This deck carries tank and power board above a chiller's compressor; 1,500 a year.

- Origin: bench, mid-front; x right, y back, z up, mm.
- Supports, top z 239.5: plates, x ±150 to ±175, y 6 to 124, M4 at x ±166, y 30 and 108; posts, x ±154 to ±179, y 345 to 385, M4 at x ±166, y 365.
- Tank, 15 kg full: legs 280 wide at y 115 and 347, M4 at x ±128, y 88 and 374.
- Board, M3 posts: x -45 and 105, y 21 and 73; x 12, y 57.
- Skins, M4: front y 1, x -58 and 125, z 254; rear y 439, x ±156, z 253. Lifting pulls either up with 220 N.
- Pipes rise behind y 387 within x ±146; clips M4, x -113 and 68, z 229.
- Cables pass at x 171, y 150 and 215; x -171, y 215; they are tied to the deck at x ±140, y 48.
- Expect condensation.

The tank's legs end close to the supports, so thin sheet is enough. Each corner takes 15 x 9.81 / 4 = 37 N, at most 14 mm from a post 40 mm wide. In 1.5 mm sheet that gives 37 x 14 / 15 = 35 MPa. I laser-cut and fold galvanised steel, which bears condensation unpainted.

Lifting is harder on it. The pipes need a wide notch at the rear, which leaves a strip 36 mm wide on each side. If the rear skin pulls with 110 N on each strip, 57 mm behind the notch's front edge, a flat strip would see 110 x 57 / 13.5 = 460 MPa and bend for good. Side lips turned down to a height of 12 mm raise the section modulus to about 60 mm³, and the stress falls to about 100 MPa.

Lips turned up at front and rear meet the skins. A lip turned down along the notch stiffens its edge and takes the pipe clips. The cable holes are 12 mm, for rubber grommets.

The part in build123d (millimetres):

```python
"""Deck."""

import math
from build123d import *

SKIN, PLATE, BASE_T = 1, 1.5, 2  # panels, inner frame, base
FLANGE = 25
M4_CLINCH = 5.4
STANDOFF_D = 4.2
SHEET_CLEAR = 5
WIDTH = 375
DEPTH = 440
FOOT_H = 20
HOOD_PLAY = 0.2  # room for the powder coat on each side
SILL = FOOT_H - SKIN
FRONT = Plane.XZ
POWER_PCB_AT = (30, 47)
POWER_POSTS = [(x, y) for x in (-75, 75) for y in (-26, 26)] + [(-18, 10)]
DECK, DECK_HALF, DECK_LIP, DECK_NOTCH = 241, 184, 20, 296
DECK_UNDER = DECK - PLATE
FRAME_X = 166
UPRIGHT_Y = 365
SHROUD_Y = 100
GROMMETS = [(171, 150), (171, 215), (-171, 215)]  # fan, compressor and valve cables
DECK_TIES = [(140, 48), (-140, 48)]
FIN_T = 0.2
FIN_PITCH = 3
FIN_COUNT = 101
FIN_HALF = ((FIN_COUNT - 1) * FIN_PITCH + FIN_T) / 2
FAN_Z = 131
FAN_BOLTS = 172
TANK = (280, 232)
TANK_Y = 231
TANK_T = 1
TANK_FRONT, TANK_BACK = TANK_Y - TANK[1] / 2, TANK_Y + TANK[1] / 2
COIL_IN = -128
COIL_OUT = 50
RISER_Y = 399
BYPASS_X = COIL_IN - 4.2
CLIP_R = 12.3
CLIP_T = 1.6
CLIP_ARM = 18
CLIP_Y, CLIP_Z, CLIP_X = RISER_Y - CLIP_R, DECK - 12, (BYPASS_X + 1, COIL_OUT)  # on the two risers
STUD_CLEAR = 6
DECK_STUDS = [(x, SKIN, DECK + 13) for x in (-58, 125)]
UP = (0, 0, 1)
DOWN = (0, 0, -1)
AFT = (0, 1, 0)
HOOD_SCREWS = [("Front panel-1", SKIN, 13, 68), ("Front panel-1", SKIN, 13, 394), ("Front panel-1", SKIN, 64, 520),
               ("Rear panel-1", SKIN, DEPTH - 13, 72), ("Rear panel-1", SKIN, DEPTH - 13, 498), ("Base-1", BASE_T, 125, 34), ("Base-1", BASE_T, 355, 34)]  # the left side mirrors the right
ENDS = [(-1, "Left end plate-1"), (1, "Right end plate-1")]
UPRIGHTS = [(1, "Upright-1"), (-1, "Upright-2")]
FIXINGS = [
    *[(hood, host, SKIN + HOOD_PLAY + t, (s * WIDTH / 2, y, z), (s, 0, 0)) for s, hood in ((1, "Hood-1"), (-1, "Hood side-1")) for host, t, y, z in HOOD_SCREWS],
    *[("Front panel-1", "Base-1", SKIN + BASE_T, (x, 14, SILL), DOWN) for x in (-172, 172)],
    *[("Rear panel-1", "Base-1", SKIN + BASE_T, (x, DEPTH, 34), AFT) for x in (-120, 120)],
    *[("Rear panel-1", "Deck-1", SKIN + PLATE, (x, DEPTH, DECK + 12), AFT) for x in (-156, 156)],
    *[("Base-1", end, BASE_T + PLATE, (s * FRAME_X, y, FOOT_H), DOWN) for s, end in ENDS for y in (68, 108)],
    *[("Deck-1", end, 2 * PLATE, (s * FRAME_X, y, DECK), UP) for s, end in ENDS for y in (30, 108)],
    *[("Base-1", post, BASE_T + PLATE, (s * FRAME_X, UPRIGHT_Y, FOOT_H), DOWN) for s, post in UPRIGHTS],
    *[("Deck-1", post, 2 * PLATE, (s * FRAME_X, UPRIGHT_Y, DECK), UP) for s, post in UPRIGHTS],
    *[(end, "Shroud-1", 2 * PLATE, (s * (FIN_HALF + PLATE), SHROUD_Y + 13, FAN_Z + z), (s, 0, 0)) for s, end in ENDS for z in (-65, 0, 65)],
    *[("Fan housing-1", "Shroud-1", 3 + PLATE, (x * FAN_BOLTS, SHROUD_Y + 3, FAN_Z + z * FAN_BOLTS), AFT) for x in (-0.5, 0.5) for z in (-0.5, 0.5)],
    *[(end, "Deck-1", TANK_T + PLATE, (x, y, DECK + TANK_T), UP) for end, y in (("Tank front-1", TANK_FRONT - 27), ("Tank back-1", TANK_BACK + 27)) for x in (-128, 128)],
    *[(f"Pipe clip-{k}", "Deck-1", CLIP_T + PLATE, (x + CLIP_ARM, CLIP_Y + CLIP_T, CLIP_Z), AFT) for k, x in enumerate(CLIP_X, 1)],
]


def fold(plane, start, end, t, *corners):
    """Adds a folded sheet that lies left of the line through the corners. Inside radius: one thickness."""
    way, at = sum(plane.z_dir), corners[0]
    with BuildSketch(plane.offset(way * start)) as section:
        with BuildLine():
            for corner, after in zip(map(Vector, corners[1:]), map(Vector, corners[2:])):
                into, onward = (corner - at).normalized(), (after - corner).normalized()
                setback = (2 * t if into.cross(onward).Z > 0 else t) * math.tan(math.radians(into.get_angle(onward) / 2))
                Line(at, corner - into * setback)
                at = corner + onward * setback
                TangentArc(corner - into * setback, at, tangent=into)
            Line(at, corners[-1])
            offset(amount=t, side=Side.LEFT)
        make_face()
    extrude(section.sketch, end - start, dir=plane.z_dir * way)


def pierce(d, places, plane=Plane.XY):
    """Round holes through a sheet that lies at the plane."""
    with Locations(*[plane * Pos(*p) for p in places]):
        Cylinder(d / 2, 8, mode=Mode.SUBTRACT)


def fixing_holes(copy):
    for outer, inner, _, at, out in FIXINGS:
        if copy in (outer, inner):
            pierce(SHEET_CLEAR if copy == outer else M4_CLINCH, [(0, 0)], Plane(at, z_dir=out).offset(-1))


def tie_slots(places, mode=Mode.SUBTRACT):
    """Two slots at each place leave a bar for a cable tie."""
    with Locations(*places), GridLocations(7, 0, 2, 1):
        Rectangle(3, 6, mode=mode)


flat, lip = DECK_HALF - 2 * PLATE - 1, DECK + DECK_LIP
with BuildPart() as deck:
    fold(Plane.YZ, -flat, flat, PLATE, (6, DECK_UNDER), (DEPTH - SKIN, DECK_UNDER), (DEPTH - SKIN, lip))
    fold(Plane.YZ, DECK_STUDS[0][0] - 15, DECK_STUDS[1][0] + 15, PLATE, (SKIN, lip), (SKIN, DECK_UNDER), (FLANGE, DECK_UNDER))
    fold(Plane.XZ, 8, DEPTH - 8, PLATE, (DECK_HALF, DECK - 12), (DECK_HALF, DECK), (-DECK_HALF, DECK), (-DECK_HALF, DECK - 12))
    with BuildSketch(Plane.XY.offset(DECK)):
        Rectangle(WIDTH, 2 * DEPTH)
        with Locations((0, DEPTH)):
            RectangleRounded(DECK_NOTCH, 2 * (DEPTH - CLIP_Y + 3 * PLATE), 1, mode=Mode.SUBTRACT)  # the refrigerant lines rise here
        tie_slots([Location(p, 90) for p in DECK_TIES])
    extrude(amount=FLANGE, both=True, mode=Mode.INTERSECT)
    fold(Plane.YZ, 2 - DECK_NOTCH / 2, DECK_NOTCH / 2 - 2, PLATE, (CLIP_Y, DECK - DECK_LIP), (CLIP_Y, DECK), (CLIP_Y - FLANGE, DECK))
    pierce(12, GROMMETS, Plane.XY.offset(DECK))
    pierce(STUD_CLEAR, [p[::2] for p in DECK_STUDS], FRONT)
    pierce(STANDOFF_D, POWER_POSTS, Plane((*POWER_PCB_AT, DECK)))
    fixing_holes("Deck-1")

result = deck.part
```
